Background: a weight bench's backrest is propped by a rigid member, hinged to the main beam at its foot and to the backrest at its head. Design the body of that member, between its two hinge tubes.

Requirements:
1. The hinge axes are parallel and 312 mm apart.
2. Both hinge tubes are steel, 22 mm in diameter. The lower is 56 mm long and the upper 109.5 mm. They are to be joined permanently to the body.
3. The lower tube turns between cheeks 62 mm apart. The upper one turns between rails 115 mm apart.
4. The cheeks rise from a plate whose top face is 16.5 mm below the lower axis. The member comes down to 22 degrees from it.
5. It carries up to 5.6 kN in compression, and must resist twisting when the user leans to one side.
6. 20,000 are made a year.

Compression alone asks little here: 5.6 kN on about 210 mm² is 27 MPa. Twist and room decide the section.

I choose mild steel box tube, 50 x 25 x 1.5. Laid flat, its 50 mm width nearly fills the 56 mm lower tube and leaves 3 mm at each end for the weld. The closed section resists twist. Its 25 mm depth reaches only 12.5 mm below the axis, clear of the plate at 16.5 mm.

Both ends are coped to 22 mm, so the hinge tubes sit in matching saddles and the thrust passes through contact as well as weld. The body stops 3 mm short of each axis.

It is sawn and coped from straight stock, welded in a fixture that holds the 312 mm, and powder coated.

CAD program (FreeCAD, mm):

```python
"""Link."""

import FreeCAD as App
import Part
from FreeCAD import Vector

tube_r = 3  # least corner radius of welded box tube
link_box = (50, 25, 1.5)
pivot_pipe = (22, 3.5)
link_len = 312
link_short = 3


def corner_r(wall):
    return max(tube_r, 1.5 * wall)


def rounded_bar(w, h, r, start, end):
    """A solid bar along X with rounded long edges."""
    bar = Part.makeBox(end - start, w, h, Vector(start, -w / 2, -h / 2))
    long_edges = [
        e for e in bar.Edges if abs(e.tangentAt(e.FirstParameter).x) > 0.99
    ]
    return bar.makeFillet(r, long_edges)


def tube(size, start, end):
    """A length of box tube along X."""
    w, h, wall = size
    outer = rounded_bar(w, h, corner_r(wall), start, end)
    inner = rounded_bar(
        w - 2 * wall, h - 2 * wall, corner_r(wall) - wall, start, end
    )
    return outer.cut(inner)


start = link_short
end = link_len - link_short

# opposite directions keep both cylinder seams clear of the tube
copes = [
    Part.makeCylinder(pivot_pipe[0] / 2, 200, Vector(0, 100, 0), Vector(0, -1, 0)),
    Part.makeCylinder(pivot_pipe[0] / 2, 200, Vector(link_len, -100, 0), Vector(0, 1, 0)),
]

result = tube(link_box, start, end).cut(copes)
Part.show(result)
```
